Three antennas leave the tail of a racing quadcopter through this one bracket. Take x rearward from the craft's centre, y sideways, and z from the top plate's underside.

- Two posts at (62, ±11) end in pegs, 5 mm across and 5.5 mm high, directly under the top plate. Each peg rises from a 6 mm collar. The bracket is pushed on from above, and the plate then closes over it.
- SMA jack: 6.35 mm thread, 10 mm long, with a hexagon 8 mm across flats and 2 mm thick behind the panel. The panel's outer face is centred at (79, 0, -5.4), and the jack points rearward, 32 degrees up. It must not turn when the antenna is tightened.
- Two 1.2 mm whips pass through (70.5, ±10.1, 0), 50 degrees up and 45 degrees outward. Each begins 8 mm further down its axis.
- Two battery leads, 3.8 mm each, pass through the middle side by side.
- Outdoors, with frequent knocks; 3,000 a year.

The holes point in four directions besides the hexagon's pocket, so a mould would need several slides. At 3,000 a year the bracket is printed in PA12 powder instead, with every hole and the pocket made in one go; only the two peg holes are finished afterwards. Nylon is tough and doesn't screen the whips.

Two ears, 5.5 mm thick, fill the height between the posts' collars and the top plate. Their 4.92 mm holes grip the 5 mm pegs, so the bracket needs no screws. That grip is only 0.08 mm, and powder printing strays by about 0.2 mm, so these two holes are printed at 4.5 mm and reamed to the 4.92 mm drawn. The ears leave a 10 mm passage between them for the battery leads.

A slanted wall carries the jack. It is 3 mm thick at the panel, which leaves 7 mm of thread for nut and antenna. Behind the panel a pocket 8.2 mm across flats and 2 mm deep holds the hexagon against turning. Gussets tie the wall to the ears.

Each whip passes through a 6 mm boss with a 1.5 mm hole. A conical mouth gives room for glue.

CAD program (build123d, mm):

```python
"""Antenna mount. Two ears, shut in between the tail posts' collars and the top plate, and a slanted wall between two gussets.

x and y are the brief's, but z counts from the floor under the craft: the top plate's underside lies at Z_TOP = 36.3.
"""

import math
from build123d import *

REAR_POST = (62, 11)
LONG_POST = 30
PEG_H = 5.5
TAPE = 0.3
FOOT_T = 6
Z_ARM = FOOT_T + TAPE
Z_TOP = Z_ARM + LONG_POST
MOUNT_GRIP, MOUNT_WINDOW, MOUNT_WALL, MOUNT_WALL_Y, MOUNT_EAR = 4.92, 5, 3, 7.7, 4.7
SMA_AT = (79, 0, 30.9)
SMA_RISE = 32
SMA_HOLE = 6.6
SMA_HEX_H, SMA_POCKET = 2, 8.2  # the jack's hexagon lies in a pocket, which keeps it from turning
WHIP_AT, WHIP_SPREAD, WHIP_RISE = (70.5, 10.1), 45, 50
WHIP_INSIDE = 8
WHIP_HOLE, WHIP_BOSS_D, WHIP_BOSS_H, WHIP_CUP_D = 1.5, 6, 2, 3.6
DOWN = (Align.CENTER, Align.CENTER, Align.MAX)


def sin(degrees):
    return math.sin(math.radians(degrees))


def cos(degrees):
    return math.cos(math.radians(degrees))


def both_sides(points):
    return [(x, side * y) for x, y in points for side in (1, -1)]


def flipped(corners):
    return [(x, -y, r) for x, y, r in reversed(corners)]


def outline(corners):
    """A sketch through the corners (x, y, radius)."""
    with BuildSketch() as sketch:
        with BuildLine():
            FilletPolyline(*[c[:2] for c in corners], radius=[c[2] for c in corners], close=True)
        make_face()
    face = sketch.face()
    return face if face.normal_at().Z > 0 else -face


TAIL_POSTS = both_sides([REAR_POST])
SMA = Plane(SMA_AT, x_dir=(0, 1, 0), z_dir=(cos(SMA_RISE), 0, sin(SMA_RISE)))
WHIPS = [Plane((WHIP_AT[0], side * WHIP_AT[1], Z_TOP), z_dir=(cos(WHIP_RISE) * cos(WHIP_SPREAD), side * cos(WHIP_RISE) * sin(WHIP_SPREAD), sin(WHIP_RISE))) for side in (1, -1)]
MOUNT_WALL_UP, MOUNT_WALL_DOWN = (Z_TOP - SMA_AT[2]) / cos(SMA_RISE), 6


def hexagon(across_flats, z=0):
    with BuildSketch(Plane.XY.offset(z)) as sketch:
        RegularPolygon(across_flats / 2, 6, major_radius=False)
    return sketch.sketch


x, y = REAR_POST
at = lambda up, back: tuple(SMA.from_local_coords((0, up, -back)))[::2]
deep = MOUNT_WALL + SMA_HEX_H
top, toe, heel, brow = at(MOUNT_WALL_UP, 0), at(-MOUNT_WALL_DOWN, 0), at(-MOUNT_WALL_DOWN, deep), at(MOUNT_WALL_UP, deep)
side_view = lambda *points: Plane.XZ * outline([(*p, 0) for p in points])
ear = [(x - MOUNT_EAR, y - MOUNT_EAR, 4), (x + 3, y - MOUNT_EAR, 2), (x + 6, MOUNT_WINDOW, 2), (74.5, MOUNT_WINDOW, 0), (74.5, 13, 3), (x + 1.5, y + MOUNT_EAR, 6), (x - MOUNT_EAR, y + MOUNT_EAR, 4.5)]
with BuildPart() as mount:
    extrude(side_view(top, toe, heel, (x + 7, Z_TOP - PEG_H), (x + 7, Z_TOP)), MOUNT_WALL_Y, both=True)
    Box(200, 2 * MOUNT_WINDOW, 100, mode=Mode.SUBTRACT)
    extrude(side_view(top, toe, heel, brow), MOUNT_WALL_Y, both=True)
    for corners in (ear, flipped(ear)):
        extrude(Plane.XY.offset(Z_TOP) * outline(corners), -PEG_H)
    for whip in WHIPS:
        with Locations(whip.offset(WHIP_BOSS_H)):
            Cylinder(WHIP_BOSS_D / 2, WHIP_BOSS_D, align=DOWN)
            Cone(WHIP_HOLE / 2, WHIP_CUP_D / 2, WHIP_BOSS_H, align=DOWN, mode=Mode.SUBTRACT)
            Cylinder(WHIP_HOLE / 2, WHIP_BOSS_H + WHIP_INSIDE + 1, align=DOWN, mode=Mode.SUBTRACT)
    with Locations(*[(*place, Z_TOP) for place in TAIL_POSTS]):
        Cylinder(MOUNT_GRIP / 2, PEG_H, align=DOWN, mode=Mode.SUBTRACT)
    with Locations(SMA):
        Cylinder(SMA_HOLE / 2, MOUNT_WALL, align=DOWN, mode=Mode.SUBTRACT)
    extrude(SMA * hexagon(SMA_POCKET, -MOUNT_WALL), -SMA_HEX_H, mode=Mode.SUBTRACT)

result = mount.part
```
